The nose of a welding gun's actuator guides a 35 mm push rod that strokes 150 mm. Take x forward from the joint with the motor housing, and heights from the rod's axis. The motor housing offers a 66 mm bore and M6 threads at (±34, ±27). The rotor's bearing, 52 × 7 mm, has its back face at x = −7.

The rod runs in two bushes, 39 mm outside and 25 long, behind a 45 × 7 wiper held by a ring, 64 mm across and 1.5 thick, with four M4 button-head screws on a 55 mm circle. As new tips meet, the rod's inner end is at x = 29, and it goes up to 13 mm further as the arm springs and the tips wear; fully open, the part it carries comes back to x = 105.5 with its 32 mm rim and to x = 108 with the broad face behind that, with 2 mm more to its rear stop and 3 mm for the stop's buffers to give. Rails bolt to flat sides at y = ±42 with M8 at x = 90, z = ±17. A guide block hangs at z = −35 on M6 at x = 34 and 76, y = ±17. Up to 5.9 kN passes from the motor joint to the rails, and about 90 N acts sideways on the rod. Spatter and damp; 200 a year.

Everything here lies around one axis, so this is a turned part with flat flanks. I saw it from extruded 6061 bar, turn the bores and spigot, mill the sides to 84 mm for the rails, and anodise it black.

It is 100 mm long and 70 high, stopping 5.5 mm short of the returning slide: 2 mm for its overrun, 3 mm for its buffers to give and 0.5 mm to spare. That holds for the slide's rim, which passes inside the wiper's ring. Its broad face can come back to 108 − 5 = 103, but the ring's screw heads, 2.2 mm high, stand out to 100 + 1.5 + 2.2 = 103.7. So as drawn, the slide strikes the upper and lower heads before its buffers have fully given. The ring must be sunk 1.5 mm into the front face, and the wiper and front bush set 1.5 mm further back: the heads then end at 102.2, 0.8 mm clear, and the bushes span 62.5 mm instead of the 64 drawn. The rear bush starts at x = 29, exactly where the rod ends as new tips meet, and the front one ends against the wiper. They span 64 mm, the widest spread that keeps both filled as new tips meet. With the arm sprung and the tips worn out, the rod ends at x = 42 and fills only 12 mm of the rear bush. Between bearing and bushes the bore narrows to 37 mm, which gives the rear bush a shoulder and leaves the bearing 1 mm of room.

A 65.95 mm spigot, 7 mm long with an O-ring groove, centres the nose in the motor housing and holds the bearing inside it. Long 6.6 mm holes take four tie studs from the front face. The rod displaces 35² × π/4 × 150 = 144 cm³ of air a stroke, so a G1/8 port underneath takes a breather.

The model, in build123d:

```python
"""Front housing. x runs forward and z up from the rod's axis; the joint with the motor housing is at x = -14, so x here is 14 less than in the brief."""

import math
from collections import namedtuple
from build123d import *

X, Y, Z = Vector(1, 0, 0), Vector(0, 1, 0), Vector(0, 0, 1)
NEAR, FAR = -1, 1
SIDES = (NEAR, FAR)
CUT = Mode.SUBTRACT
MOVING_TIP, FIXED_TIP = 605, 659
OPENING = 150
CLOSE = FIXED_TIP - MOVING_TIP
RETRACT = OPENING - CLOSE
OVERRUN = 2  # from the rated opening to the rear stop
BUFFER_GIVE = 3  # room for either stop's buffer to give
CHANNEL_D = 6
GUIDE_SCREWS = [(x, s * 17) for x in (20, 62) for s in SIDES]
BODY_HALF = 42
FRONT_CHAMFER = 3
MOTOR_FRONT = -14
BODY_FRONT = 86
FRONT_H = 35
SPIGOT_L, SPIGOT_PLAY = 7, 0.05
TIE_STUDS = [(a * 34, b * 27) for a in SIDES for b in SIDES]
RAIL_FRONT_SCREWS = [(76, s * 17) for s in SIDES]
FRONT_CHAMBER_D = 66
ROTOR_FLOOR = -140
RADIAL_D = 52
ROD_D = 35
ROD_BACK = ROTOR_FLOOR + BUFFER_GIVE + OVERRUN + RETRACT
ROD_BUSH_D, ROD_BUSH_L, WIPER_D, WIPER_W = 39, 25, 45, 7
ROD_BUSHES = [ROD_BACK + CLOSE, BODY_FRONT - WIPER_W - ROD_BUSH_L]  # as new tips meet, the rod still fills both
BREATHER_X = -4
SCRAPER_PCD = 55
M4 = (4, 0.7, 3.3)
M6 = (6, 1, 5)
M8 = (8, 1.25, 6.8)
G1_8 = (9.73, 0.907, 8.8)
Stage = namedtuple("Stage", "tool d depth through pitch", defaults=(False, 0))


def drilled(d, depth, through=False):
    return (Stage("drill", d, depth, through),)


def tapped(thread, depth, through=False, core=None, flat=False):
    d, pitch, tap_drill = thread
    return (Stage("sink" if flat else "drill", tap_drill, core or (depth if through else depth + math.ceil(2.5 * pitch)), through), Stage("tap", d, depth, through, pitch))


PORT = tapped(G1_8, 9)


def drill(hole, way, spots):
    """Cuts a hole into the piece in hand at each spot, along way."""
    add([on(spot, way) * Solid.make_cylinder(stage.d / 2, stage.depth) for spot in spots for stage in hole], mode=CUT)


def on(point, way, x_dir=None):
    """The place at a point whose z axis lies along way."""
    return Plane(origin=point, z_dir=way, x_dir=x_dir).location


def at_x(x, points):
    return [(x, y, z) for y, z in points]


def at_y(y, points):
    return [(x, y, z) for x, z in points]


def at_z(z, points):
    return [(x, y, z) for x, y in points]


def circle_of(count, pcd, start=0, centre=(0, 0)):
    turns = [math.radians(start + 360 * k / count) for k in range(count)]
    return [(centre[0] + pcd / 2 * math.cos(a), centre[1] + pcd / 2 * math.sin(a)) for a in turns]


def both(half):
    return (-half, half)


def symmetric(right):
    return right + [(-y, z) for y, z in right[::-1]]


def octagon(half, up, corner):
    return symmetric([(half - corner, up[0]), (half, up[0] + corner), (half, up[1] - corner), (half - corner, up[1])])


def bent_line(corners, closed=False):
    """Straights through a list of (point, radius), with an arc at each corner that has a radius."""
    spots, runs = [Vector(point) for point, radius in corners], []
    for k, spot in enumerate(spots):
        radius = corners[k][1]
        if radius:
            back, ahead = (spots[k - 1] - spot).normalized(), (spots[(k + 1) % len(spots)] - spot).normalized()
            half = math.radians(back.get_angle(ahead)) / 2
            crown = spot + (back + ahead).normalized() * (radius / math.sin(half) - radius)
            runs.append([spot + back * (radius / math.tan(half)), crown, spot + ahead * (radius / math.tan(half))])
        else:
            runs.append([spot])
    edges = []
    for run, following in zip(runs, runs[1:] + [runs[0] if closed else None]):
        if len(run) == 3:
            edges.append(Edge.make_three_point_arc(*run))
        if following and (following[0] - run[-1]).length > 1e-6:
            edges.append(Edge.make_line(run[-1], following[0]))
    return Wire(edges)


def rounded_line(points, closed=False):
    return bent_line([(p[:2], p[2] if len(p) > 2 else 0) for p in points], closed)


def end_view(points, x=0):
    return Plane.YZ.offset(x) * Face(rounded_line(points, closed=True))


def chamfered(points):
    """A lathe profile of (diameter, length, chamfer), with the chamfers worked in."""
    out = []
    for k, (d, z, *edge) in enumerate(points):
        if not edge:
            out.append((d, z))
            continue
        for other in (points[k - 1], points[(k + 1) % len(points)]):
            way = Vector((other[0] - d) / 2, other[1] - z).normalized() * edge[0]
            out.append((d + 2 * way.X, z + way.Y))
    return out


def half_section(points, plane=Plane.ZX):
    """The face that a lathe profile encloses, about z; about x on Plane.XY."""
    return plane * Face(Wire.make_polygon([(z, d / 2) for d, z in chamfered(points)]))


SCRAPER_SCREWS = circle_of(4, SCRAPER_PCD, 0)


def groove(root, start, width, plane=Plane.ZX):
    return half_section([(root, start), (root + 8, start), (root + 8, start + width), (root, start + width)], plane)


def bored_through(outside, bore):
    return [*outside, (bore, outside[-1][1]), (bore, outside[0][1])]


RADIAL_BACK = MOTOR_FRONT - SPIGOT_L
FRONT_SECTION = octagon(BODY_HALF, both(FRONT_H), FRONT_CHAMFER)


def bore_room(inside):
    """The room that a list of (diameter, x, chamfer) leaves in a housing, from one end face to the other."""
    first, last = inside[0], inside[-1]
    return half_section([(0, first[1]), *chamfered([(first[0] + 9, first[1]), *inside, (last[0] + 9, last[1])])[1:-1], (0, last[1])], Plane.XY)


FRONT_SPIGOT = [(FRONT_CHAMBER_D - SPIGOT_PLAY, RADIAL_BACK, 0.7), (FRONT_CHAMBER_D - SPIGOT_PLAY, MOTOR_FRONT)]
FRONT_INSIDE = [(RADIAL_D, RADIAL_BACK, 0.5), (RADIAL_D, MOTOR_FRONT + 1), (ROD_D + 2, MOTOR_FRONT + 1), (ROD_D + 2, ROD_BUSHES[0]), (ROD_BUSH_D, ROD_BUSHES[0]),
                (ROD_BUSH_D, BODY_FRONT - WIPER_W, 0.5), (WIPER_D, BODY_FRONT - WIPER_W), (WIPER_D, BODY_FRONT, 0.5)]
FRONT_SEAL = (FRONT_CHAMBER_D - 2.4, MOTOR_FRONT - 4, 2)

length = BODY_FRONT - MOTOR_FRONT
with BuildPart() as housing:
    extrude(end_view(FRONT_SECTION, MOTOR_FRONT), length, dir=X)
    revolve(half_section(bored_through(FRONT_SPIGOT, 0), Plane.XY), Axis.X)
    revolve(groove(*FRONT_SEAL, Plane.XY), Axis.X, mode=CUT)
    revolve(bore_room(FRONT_INSIDE), Axis.X, mode=CUT)
    for x, way in ((MOTOR_FRONT, X), (BODY_FRONT, -X)):
        drill(drilled(6.6, length / 2 + 1), way, at_x(x, TIE_STUDS))
    drill(tapped(M4, 9), -X, at_x(BODY_FRONT, SCRAPER_SCREWS))
    drill(tapped(M6, 14), Z, at_z(-FRONT_H, GUIDE_SCREWS))
    drill(PORT + drilled(CHANNEL_D, 21), Z, [(BREATHER_X, 0, -FRONT_H)])  # the rod moves 144 cm3 of air a stroke
    for s in SIDES:
        drill(tapped(M8, 15), -s * Y, at_y(s * BODY_HALF, RAIL_FRONT_SCREWS))

result = housing.part
```
